Design the six-inch propeller that turns clockwise, seen from above, on a guarded camera quadcopter. It must give 8.5 N in hover and 20 N at about 27,000 rpm, inside a guard of 81 mm radius. It sits on a flat 13 mm seat and is centred by a 5 mm shaft, whose M5 thread runs from 6 to 16.5 mm above that seat; a flanged nut, 11 mm across and 7.2 mm high, clamps it. Crews break them often, outdoors and on set, so it should be cheap to replace. The yearly need is 1,000.

Cheap, repeatable blades mean injection moulding, here in tough PC. The hub is 7 mm high: more than 6, so that the nut clamps before its thread runs out, and low enough to leave the whole nut on the thread. Its 5.05 mm bore widens slightly upward for draft. The outer wall is bowed: 13 mm across at mid-height, it narrows by 2 degrees on average toward the top and toward the seat. A wall that narrowed upward over the full height would catch under the blades, where the lower half of the mould forms it, by up to about 0.1 mm. Along each blade's root the parting line climbs from about 2.6 to 4.4 mm above the seat; the bow is so flat there that less than 0.01 mm still catches, and the hub shrinks clear of that as it cools.

Three blades reach 76 mm, 5 mm short of the guard. Over the outer half their pitch is about 100 mm a turn, or 45 m/s at 27,000 rpm, well above the 21 m/s at which full thrust moves the air.

At that speed each blade pulls outward with an estimated 420 N. Over some 25 mm² near the root that is 17 MPa, against a yield of about 60. The root is about 3.3 mm thick, square to its chord, at 10 mm radius and blends into the hub with a 0.8 mm fillet. The blade rises about 1 degree toward its tip, so its own pull balances its 6.7 N share of thrust. The trailing edge is 0.5 mm thick so that the mould fills, at some cost in efficiency.

CAD program (build123d, mm):

```python
"""Propeller CW."""

from functools import cache
from math import radians, tan
from build123d import *

HUB_D, HUB_H, HUB_BORE, HUB_DRAFT, BORE_DRAFT, BLADES = 13, 7, 5.05, 2, 0.7, 3
BLADE_LAND, BLADE_KNEE, BLADE_TAIL = 0.5, 1.25, 1  # blade and tip stay thick enough to fill, and taper to the trailing edge's land in the last millimetre
ROOT_FILLET = 0.8
BLADE = [  # radius, leading edge y and z, trailing edge y and z, thickness, camber; coned and not swept, so that the blade's own pull balances its thrust
    (4, 4, 4.2, -4.4, 2.7, 4.6, 0),
    (10, 4.1, 5.3, -4.9, 1.6, 3.7, 0.1),
    (18, 6, 6.7, -7.1, 0.5, 2.6, 0.4),
    (28, 7.2, 7.3, -8.7, 0.4, 1.9, 0.6),
    (40, 6.8, 6.9, -8.3, 1, 1.5, 0.7),
    (53, 5, 6.1, -7.2, 2.4, 1.3, 0.5),
    (65, 2.8, 5.5, -5.9, 3.4, 1.2, 0.3),
    (72, 1.1, 5.2, -5.1, 3.9, 1.1, 0.2),
    (75.9, -0.6, 5.1, -4.6, 4.3, 1, 0.1)]


def blade_curves(lead_y, lead_z, trail_y, trail_z, thick, camber):
    """The control points of an aerofoil's upper and under side, each from the round nose back; it is thickest at about a third of its chord."""
    lead, chord = Vector(lead_y, lead_z), Vector(trail_y - lead_y, trail_z - lead_z)
    knee = (1 - BLADE_TAIL / chord.length, max(BLADE_KNEE, 0.4 * thick), camber)
    rows = [(0, 0, 0), (0, 1.3 * thick, 0), (0.35, 1.4 * thick, 1.7 * camber), knee, knee, (1, BLADE_LAND, 0)]  # share of the chord, height, camber
    return [[lead + chord * t + Vector(0, 4 * bow * t * (1 - t) + s * high / 2) for t, high, bow in rows] for s in (1, -1)]


def blade_section(r, *sizes):
    with BuildSketch(Plane.YZ.offset(r)) as section:
        with BuildLine():
            top, under = (Bezier(*points) for points in blade_curves(*sizes))
            Line(top @ 1, under @ 1)
        make_face()
    return section.sketch


def propeller_hub():
    """A half section, ready to revolve about z. The outer wall is bowed, with HUB_DRAFT as its mean draft each way, so that both halves of the mould come off it."""
    end = HUB_D / 2 - tan(radians(HUB_DRAFT)) * HUB_H / 2
    with BuildSketch() as section:
        with BuildLine():
            Polyline((-end, 0), (-HUB_BORE / 2, 0), (-HUB_BORE / 2 - tan(radians(BORE_DRAFT)) * HUB_H, HUB_H), (-end, HUB_H))
            ThreePointArc((-end, HUB_H), (-HUB_D / 2, HUB_H / 2), (-end, 0))
        make_face()
    return Plane.XZ * section.face()


@cache
def make_propeller_ccw():
    with BuildPart() as propeller:
        blade = loft([blade_section(*row) for row in BLADE], mode=Mode.PRIVATE)
        revolve(propeller_hub(), Axis.Z)
        with PolarLocations(0, BLADES):
            add(blade)
        wall = propeller.faces().sort_by_distance((-HUB_D / 2, 0, HUB_H / 2))[0]  # a point between two blades
        fillet([e for e in wall.edges().filter_by(GeomType.BSPLINE) if e.length > 2 * BLADE_LAND], ROOT_FILLET)
    return propeller.part


with BuildPart() as propeller:
    add(mirror(make_propeller_ccw(), Plane.XZ, mode=Mode.PRIVATE))

result = propeller.part
```
